Thumb lever for a nail clipper, 200,000 a year, used with damp hands. Datum: the cross pin's axis at mid-width, lever stowed along +x.

The handle's flat top is 3.8 mm below, with two dimples, 1.7 mm across and 0.35 mm deep, at x = 0, y = ±5.4, to keep the lever in line. The 3 mm pin, knurled at its +y end, goes in from +y, spans y = −6.3 to 7.2 and must not show at −y. It crosses a 6.75 mm post that ends 6.4 mm above it.

Flipped over the pin, the lever must stay up under the post's 15 N downward pull. Pressed, it raises the pin to 5.7 mm above the handle, with at least 4.5 times the thumb's force. It takes 100 N at x = 60. A steel file, 20 × 11.3 mm with two turned-in wings, sits there in the underside, 0.2 mm proud. Room: x up to 84, 19 mm wide, 15 mm above the handle.

Glass-filled nylon, injection moulded over the file's wings, gives a stiff lever and fixes the file in the same shot.

The nose is a wedge, forked 7.1 mm wide for the post. Its flat sole lies on the handle when stowed, and two 0.3 mm nibs find the dimples. Flipped, it rolls over a corner 4.6 mm from the pin and settles on a front face only 3.9 mm away, so the post's pull holds it up at 36°.

The face ends in a ridge that bears about 10 mm from the pin, measured along the handle. The thumb, some 54 mm beyond it, gets 5.4 to 1, and 10° of swing raises the pin as far as needed. At 100 N the cheeks carry 540 N, which is close to what moist nylon bears, so the ridge is no nearer.

The pin's seats are 3.1 mm, and the one at −y is blind. Two pockets core the lever from below, on either side of a 2.6 mm rib, and the sides have 3° of draft.

The model, in CadQuery:

```python
"""Lever."""

from math import atan, cos, pi, radians, sin, sqrt, tan
import cadquery as cq

BODY_W = 17
BODY_TAIL = 84.3
POST_TOP = 10.2
PIN_H, PIN_END, PIN_PLAY = 3.8, -6.3, 0.1  # the pin lies so high above the body; it enters by the far cheek and ends blind in the near one
NIB_Y, NIB_D, NIB_H = 5.4, 1.6, 0.3  # two nibs under the cheeks click into the body when the lever lies in line
TIP, SLOPE, RIDGE_X = (-4.4, 1.6), 36, 6.5  # the wedge's front face rises from TIP to the ridge
HEEL_R, RIDGE_R, WEDGE_R, CHEEK_R, LEVER_DRAFT = 3, 1.5, 0.5, 0.4, 3
NOSE_L, TAIL_L = 12, 10.5  # both ends are half ellipses
ROW_X, ROW_STEP = 5.4, 5
ROWS = [  # half width, bottom, top, radius of the top edge
    (8.6, -4.2, 9.8, 0.6), (8.5, -3.5, 8.8, 0.7), (7.9, -1.9, 7.5, 1.1), (7.1, -1.2, 6.3, 1.8), (6.5, -1.0, 5.6, 2.3),
    (6.2, -1.0, 5.3, 2.4), (6.4, -0.9, 5.2, 2.2), (6.9, -0.7, 5.0, 2.0), (7.6, -0.6, 4.5, 1.7), (8.1, -0.6, 3.8, 1.5),
    (8.3, -0.6, 3.1, 1.4), (8.3, -0.6, 2.6, 1.3), (8.2, -0.6, 2.4, 1.3)]
FORK_W, FORK_STEP = 7.1, 1.5
FORK_BACK = [(8.1, -4.5), (5.2, 10)]  # x, z: the fork deepens downward, so that the post's dome passes
POCKET_X, POCKET_STEP, POCKET_R, RIB_W = 5.2, 6.2, 0.7, 2.6  # coring on both sides of a rib that carries the waist
POCKET = [(6.1, 6.6), (5.8, 5.6), (4.6, 3.6), (3.3, 1.9), (2.9, 1.5), (3.2, 1.6), (3.9, 1.5), (4.6, 1.0)]  # half width, roof
COLLAR_X, COLLAR_R = 3.6, 5.3  # the wall that stays round the fork's end
PIN_D, PIN_L, PIN_CHAMFER = 3, 13.5, 0.3
FILE_X, FILE_Z = 60, -0.8  # its face stands 0.2 proud of the lever
FILE_L, FILE_W, FILE_T = 20, 8, 0.5
WING_R, WING_ANGLE, WING_L = 0.8, 45, 1  # both long edges are turned into the plastic
NIBS = [(0, side * NIB_Y) for side in (-1, 1)]


def dome(width, height):
    """A low spherical cap that stands on the origin."""
    radius = (width**2 / 4 + height**2) / (2 * height)
    middle = (width / 4, height - radius + sqrt(radius**2 - width**2 / 16))
    return (
        cq.Workplane("XZ")
        .moveTo(0, height)
        .threePointArc(middle, (width / 2, 0))
        .lineTo(0, 0)
        .close()
        .revolve(360, (0, 0), (0, 1))
    )


def on_slope(x):
    """A point of the wedge's front face."""
    return x, TIP[1] + (x - TIP[0]) * tan(radians(SLOPE))


def lever_section(half, bottom, top, radius):
    """The lever's outline across x, widest on the parting plane."""
    draft = tan(radians(LEVER_DRAFT))
    side = [(half + bottom * draft, bottom), (half, 0), (half - top * draft, top)]
    return (
        cq.Sketch()
        .polygon([*side, *[(-y, z) for y, z in side[::-1]], side[0]])
        .vertices(">Y").fillet(radius).reset()
        .vertices("<Y").fillet(WEDGE_R).reset()
    )


def lever_end(row, length, side):
    """A rounded end: half of the row's outline, turned and stretched to the length."""
    half = lever_section(*row).push([(side * BODY_W / 2, 0)]).rect(BODY_W, 4 * POST_TOP, mode="i").reset()
    turned = cq.Workplane("YZ").placeSketch(half).revolve(180, (0, 0), (0, 1))
    stretch = cq.Matrix([[length / row[0], 0, 0, 0], [0, 1, 0, 0], [0, 0, 1, 0]])
    return cq.Workplane(obj=turned.val().transformGeometry(stretch))


def pocket_section(half, roof):
    """The outline of one slot across x, with round corners under the roof."""
    foot, rib = -PIN_H - 1, RIB_W / 2
    height = roof - foot

    def corner(spread):
        """How far the rounding reaches along the roof, and along the side in y and z."""
        lean = atan(spread / height)
        reach = POCKET_R / tan(pi / 4 + lean / 2)
        return reach, reach * sin(lean), reach * cos(lean)

    outer, outer_y, outer_z = corner(0.3)
    inner, inner_y, inner_z = corner(0.2)
    return (
        cq.Workplane("YZ")
        .moveTo(half + 0.3, foot)
        .lineTo(half + outer_y, roof - outer_z)
        .tangentArcPoint((half - outer, roof), relative=False)
        .lineTo(rib + inner, roof)
        .tangentArcPoint((rib - inner_y, roof - inner_z), relative=False)
        .lineTo(rib - 0.2, foot)
        .close()
        .val()
    )


def lever_pocket():
    """The two slots that core the lever out from below; their sides and ends have draft."""
    leans = [2, *[0] * (len(POCKET) - 2), -LEVER_DRAFT]
    sections = [
        pocket_section(*row).moved(cq.Location((POCKET_X + i * POCKET_STEP, 0, 0), (0, 1, 0), lean))
        for i, (row, lean) in enumerate(zip(POCKET, leans))
    ]
    collar = cq.Solid.makeCone(COLLAR_R - 0.1, COLLAR_R + 0.2, 2 * POST_TOP, cq.Vector(COLLAR_X, 0, -POST_TOP))
    return cq.Workplane(obj=cq.Solid.makeLoft(sections)).mirror("XZ", union=True).cut(cq.Workplane(obj=collar))


def fork_back():
    """The deep, round end of the fork, behind the pin."""
    wires = [
        cq.Workplane("XY", origin=(0, 0, z))
        .moveTo(x - half, -half)
        .threePointArc((x, 0), (x - half, half))
        .lineTo(FORK_STEP, half)
        .lineTo(FORK_STEP, -half)
        .close()
        .val()
        for (x, z), half in zip(FORK_BACK, (FORK_W / 2 + 0.2, FORK_W / 2 - 0.05))
    ]
    return cq.Workplane(obj=cq.Solid.makeLoft(wires))


def pin_hole():
    """The seats of the cross pin in both cheeks, with room at its end."""
    return (
        cq.Workplane("XZ", origin=(0, PIN_END - 2 * PIN_PLAY, 0))
        .circle((PIN_D + PIN_PLAY) / 2)
        .extrude(-2 * PIN_L)
        .edges("<Y")
        .chamfer(PIN_CHAMFER + PIN_PLAY)
    )


def file_blank(wing=WING_L):
    """The file without its cuts: a flat face and two wings."""
    s, c = sin(radians(WING_ANGLE)), cos(radians(WING_ANGLE))

    def on_wing(radius, along):
        return FILE_W / 2 + radius * s + along * c, -WING_R + radius * c - along * s

    return (
        cq.Workplane("YZ")
        .moveTo(0, FILE_T)
        .lineTo(FILE_W / 2, FILE_T)
        .tangentArcPoint(on_wing(WING_R + FILE_T, 0), relative=False)
        .lineTo(*on_wing(WING_R + FILE_T, wing))
        .lineTo(*on_wing(WING_R, wing))
        .lineTo(*on_wing(WING_R, 0))
        .tangentArcPoint((FILE_W / 2, 0), relative=False)
        .lineTo(0, 0)
        .close()
        .extrude(FILE_L / 2, both=True)
        .mirror("XZ", union=True)
    )


sections = [
    lever_section(*row).wires().val().moved(cq.Location(cq.Plane.named("YZ", (ROW_X + i * ROW_STEP, 0, 0))))
    for i, row in enumerate(ROWS)
]
nose = lever_end(ROWS[0], NOSE_L, 1).translate((ROW_X, 0, 0))
tail = lever_end(ROWS[-1], TAIL_L, -1).translate((ROW_X + (len(ROWS) - 1) * ROW_STEP, 0, 0))
lever = cq.Workplane(obj=cq.Solid.makeLoft(sections)).union(nose).union(tail)

# Sole, heel and front face: the lever rolls past centre over heel and tip, and then rocks on the ridge
ridge = on_slope(RIDGE_X)
heel = (TIP[0] + 0.2, -PIN_H)
side = (
    cq.Sketch()
    .polygon([heel, (BODY_TAIL, -PIN_H), (BODY_TAIL, ridge[1]), ridge, TIP, (TIP[0] - 0.05, 0), heel])
    .vertices(cq.selectors.NearestToPointSelector((*ridge, 0))).fillet(RIDGE_R).reset()
    .vertices(cq.selectors.NearestToPointSelector((*heel, 0))).fillet(HEEL_R).reset()
    .vertices(cq.selectors.NearestToPointSelector((*TIP, 0))).fillet(WEDGE_R).reset()
)
lever = lever.intersect(cq.Workplane("XZ").placeSketch(side).extrude(BODY_W, both=True))
lever = (
    lever.faces("%PLANE")
    .faces(cq.selectors.NearestToPointSelector((0, 0, on_slope(0)[1])))
    .edges("not |Y")
    .fillet(CHEEK_R)
)

# Fork, coring, the pin's seats and the file's bed
flare = 2 * POST_TOP * tan(radians(1))
fork = (
    cq.Workplane("XY", origin=(FORK_STEP - NOSE_L / 2, 0, 0))
    .rect(NOSE_L, FORK_W)
    .workplane(offset=POST_TOP)
    .rect(NOSE_L + flare, FORK_W + flare)
    .loft()
    .mirror("XY", union=True)
)
file_bed = file_blank().rotate((0, 0, 0), (1, 0, 0), 180).translate((FILE_X, 0, FILE_Z + FILE_T))
for room in (fork, fork_back(), lever_pocket(), pin_hole(), file_bed):
    lever = lever.cut(room)

nib = dome(NIB_D, NIB_H).rotate((0, 0, 0), (1, 0, 0), 180)
for x, y in NIBS:
    lever = lever.union(nib.translate((x, y, -PIN_H)))

result = lever
```
